We need the rod on which a mobile robot's driven wheel rides up and down. Two stand upright beside each wheel, 96 mm apart. Datum is the top of the steel base plate.

- Base plate: 5 mm thick, with a reamed 10 mm hole for each rod.
- Steel bridge across the top of the pair: underside at 127 mm, 8 mm thick, also with reamed 10 mm holes.
- An M6 screw with a heavy washer comes from outside at each end.
- A ball bush, 12 mm bore and 57 mm long, travels between 4 and 83 mm.
- A coil spring of 14.4 mm inside diameter surrounds the rod above the bush.

When the tyre scrubs sideways at full load, each rod takes about 60 N across and 11 N m of tilt through the bush. The pair must stay parallel without adjustment. Indoor use, with floor dust. Quantity: 2,000 a year.

Balls run directly on this rod, so its surface must be hard and ground. I take hardened 12 mm shaft, whose soft core can still be turned and tapped at the ends.

The bending is mild: 11 N m on a 12 mm section of 170 mm³ gives 65 MPa. The bush sets the diameter, not strength.

Parallelism comes from the reamed holes. Each end has a spigot of 9.99 mm, a sliding fit, and the 127 mm between the shoulders sets the bridge's height. The spigots are 4.5 mm long, half a millimetre less than the base plate is thick. The washer therefore pulls the plate against the shoulder and never bottoms on the spigot.

Both ends have an M6 thread 16 mm deep, so the rod fits either way up. A 0.3 mm chamfer at the shoulders leads the bush on.

CAD program (CadQuery, mm):

```python
"""Guide rod. Its spigots (g6) stand in reamed holes of the base plate and the bridge, which hold the pitch."""

import cadquery as cq

GUIDE_D = 12
GUIDE_L = 127
GUIDE_SPIGOT = (10, 4.5)
ROD_THREAD = 16  # depth of the M6 thread in each end
SLIDE_ON = 0.01

d, length = GUIDE_SPIGOT

spigots = (
    cq.Workplane("XY", origin=(0, 0, -length))
    .circle((d - SLIDE_ON) / 2)
    .extrude(GUIDE_L + 2 * length)
    .edges("%CIRCLE")
    .chamfer(0.5)
)

rod = (
    cq.Workplane("XY")
    .circle(GUIDE_D / 2)
    .extrude(GUIDE_L)
    .edges("%CIRCLE")
    .chamfer(0.3)
    .union(spigots)
    .faces(">Z")
    .workplane(origin=(0, 0, 0))
    .hole(6, ROD_THREAD)
    .faces("<Z")
    .workplane(origin=(0, 0, 0))
    .hole(6, ROD_THREAD)
)

result = rod
```
